When a drone's arm is folded for the road, something on the frame must catch its tube and hold it. Design that bracket, without the rubber that lines it. It sits on the flat outer face of a beam, on two M5 threads 34 mm apart; the datum is midway between them, on the face. The saddle's centre lies 72.9 mm out from the face and 60 mm to one side, square to the line of the threads. The tube is 49.9 mm across, runs within 6 degrees of that line and swings in from outside. The lining is 3 mm thick, with a 25.5 mm inner radius. Two nibs on it, 11.3 mm outward of the saddle's centre, each stand 1.7 mm in the tube's way. A sideways jolt of 1 g puts about 170 N into the saddle, inward or outward. Expect spray, sun and mud. Build quantity is 4,000 a year.

The saddle stands well off its screws, so this is a small bracket in bending, needed in thousands. Moulded PA6-GF30 gives the C-shaped saddle and its strut in one piece.

The saddle has a 28.5 mm inner radius, for the tube plus lining. It is 4.5 mm thick and 28 mm long. Its two prongs run 22 mm past the centre and flare at the tips, so a tube that comes in slightly off is led home.

Against an outward pull the lining's nibs alone fall short. The prong farther from the screws stands free of the strut and springs 1.7 mm under about 35 N. With some 120 N on the other nib and a friction of 0.7, the grip is (35 + 120) x 0.7, or about 110 N against the 170 N needed, and less in mud. So each prong has a hook on its outside, 20 mm wide and 5 mm high, for a strap across the mouth. The hooks stand 11 mm back from the tips, which lets the wire loops at the strap's ends lie flat on the prongs.

The strap is 20 mm polyester webbing with a stainless cam buckle, good for 500 N, and its loops are 22 x 10 mm inside. Rubber would stretch too far. Drawn snug, it pulls the prongs together, so each nib bears on the tube at least as hard as the strap pulls. Where the tube meets the nibs, 2 mm out, they push back at 20 degrees and the strap at 9. With no friction at all the strap then needs 170 / (2 x (0.34 + 0.15)), or about 175 N, and farther out it stays under 200 N. In flight it is buckled across the empty mouth.

The strut is about 19 mm wide, with a 3 mm web between edge flanges. That puts the material where it bends and keeps the walls even for moulding. The base is 48 x 30 x 4 mm. An outward pull of 170 N, 60 mm off the screw line, pries on the base's far edge: 170 x 75 / 15 = 850 N, or 425 N a screw, which M5 takes easily. The mould parts across the strut's middle, which frees the hooks too, and a slide forms the base and its two holes.

CAD program (FreeCAD, mm):

```python
"""Stowage clip. Its outline lies in x and y; z runs along the folded arm."""

import math
import FreeCAD as App
import Part
from FreeCAD import Vector

X = Vector(1, 0, 0)
Z = Vector(0, 0, 1)
SIDES = (1, -1)  # left, right


def tan(degrees):
    return math.tan(math.radians(degrees))


def polar(radius, degrees):
    return radius * math.cos(math.radians(degrees)), radius * math.sin(math.radians(degrees))


def oblong(x0, x1, y0, y1):
    return [(x0, y0), (x1, y0), (x1, y1), (x0, y1)]


PIN_X = 237
HEADING, ARM_OFFSET, FOLD = 38, 16, 122  # arm from abeam, tube's axis from the pin, angle of the fold
TUBE_D = 50
TUBE_PLAY = 0.08
BEAM_OUT = 201
BLOCK_BACK = BEAM_OUT - PIN_X
CLIP_ALONG, CLIP_DROP, CLIP_W, CLIP_WALL, CLIP_BOLT, CLIP_BASE = 208, 60, 20, 3, 17, (48, 30, 4)
LINER_R, LINER_T, PRONG, PRONG_T, PRONG_W, PRONG_FLARE = 25.5, 3, 22, 4.5, 28, 0.15
HOOK, HOOK_W = [(7, 31), (6, 38), (9, 38), (11, 31)], 20  # outline from the saddle's middle, leaning back to keep the strap's loop on; width along the arm
CLIP_STRUT = [(1.5, -14), (7, -14), (34, 14), (72, 33), (47, 66), (23, 36), (1.5, 14)]
FOLD_SHORT = 90 + HEADING - FOLD
SADDLE_X = (ARM_OFFSET - (TUBE_D - TUBE_PLAY) / 2) / polar(1, FOLD_SHORT)[0] + (CLIP_ALONG - PRONG_W / 2) * tan(FOLD_SHORT) + LINER_R - BLOCK_BACK


def neighbours(points):
    return zip([points[-1], *points[:-1]], points, [*points[1:], points[0]])


def anticlockwise(points):
    return list(points) if sum(p[0] * q[1] - p[1] * q[0] for _, p, q in neighbours(points)) > 0 else list(points)[::-1]


def inset(points, by):
    """The outline with every side moved inward."""
    out = []
    for a, p, b in neighbours([Vector(x, y, 0) for x, y in anticlockwise(points)]):
        m, n = Z.cross((p - a).normalize()), Z.cross((b - p).normalize())
        q = p + (m + n) * (by / (1 + m.dot(n)))
        out.append((q.x, q.y))
    return out


def outline(points, by=0, z=0):
    """A closed wire at height z, moved inward by so much."""
    corners = [Vector(x, y, z) for x, y in inset(points, by)]
    return Part.makePolygon(corners + corners[:1])


def drafted(points, z0, z1, draft, by=0):
    """A prism that narrows from z0 to z1."""
    return Part.makeLoft([outline(points, by, z0), outline(points, by + abs(z1 - z0) * tan(draft), z1)], True, True)


def post(d, z0, z1, draft=1):
    """A round boss, d across at z1 and wider toward z0."""
    wide, high = d / 2 + abs(z1 - z0) * tan(draft), abs(z1 - z0)
    low, top = (wide, d / 2) if z1 > z0 else (d / 2, wide)
    return Part.makeCone(low, top, high, Vector(0, 0, min(z0, z1)))


def prong(inner, outer, reach=PRONG, z=0):
    """The C of a clip between two radii, about the saddle's middle; its tips flare."""
    flare = (reach - PRONG / 2) * PRONG_FLARE

    def at(x, y):
        return Vector(SADDLE_X + x, CLIP_DROP + y, z)

    lower = [(0, -outer), (PRONG / 2, -outer), (reach, -outer - flare), (reach, -inner - flare), (PRONG / 2, -inner), (0, -inner)]
    upper = [(0, inner), (PRONG / 2, inner), (reach, inner + flare), (reach, outer + flare), (PRONG / 2, outer), (0, outer)]
    return Part.Wire([
        Part.Arc(at(0, outer), at(-outer, 0), at(0, -outer)).toShape(),
        *Part.makePolygon([at(*p) for p in lower]).Edges,
        Part.Arc(at(0, -inner), at(-inner, 0), at(0, inner)).toShape(),
        *Part.makePolygon([at(*p) for p in upper]).Edges,
    ])


seat, (length, height, thick) = LINER_R + LINER_T, CLIP_BASE
saddle = Vector(SADDLE_X, CLIP_DROP, 0)

pockets = []
for s in SIDES:
    pocket = drafted(CLIP_STRUT, s * CLIP_W / 2, s * CLIP_WALL / 2, 1, by=CLIP_WALL - 0.3)
    pockets.append(pocket.cut(post(2 * (seat + PRONG_T) - 0.2, 0, s * CLIP_W / 2).translated(saddle)))

left, right = [drafted(CLIP_STRUT, 0, s * (CLIP_W / 2 - 0.5), 1) for s in SIDES]
clip = left.fuse(right)
clip = clip.cut(Part.makeCylinder(seat + 2, CLIP_W, saddle - Z * (CLIP_W / 2)))
for pocket in pockets:
    clip = clip.cut(pocket)

for s in SIDES:
    sections = [prong(seat + by, seat + PRONG_T - by, PRONG - by, z) for z, by in ((0, 0), (s * PRONG_W / 2, PRONG_W / 2 * tan(0.7)))]
    clip = clip.fuse(Part.makeLoft(sections, True, True))
    clip = clip.fuse(drafted(oblong(-1, thick, -height / 2, height / 2), 0, s * length / 2, 0.6))
    for t in SIDES:  # a hook on each prong, for the strap across the mouth
        clip = clip.fuse(drafted([(SADDLE_X + x, CLIP_DROP + t * y) for x, y in HOOK], 0, s * HOOK_W / 2, 1))

clip = clip.cut(Part.makeBox(2, 2 * height, 2 * length, Vector(-2, -height, -length)))
for s in SIDES:
    clip = clip.cut(Part.makeCylinder(5.5 / 2, thick + 1, Vector(0, 0, s * CLIP_BOLT), X))

result = clip.removeSplitter()
Part.show(result)
```
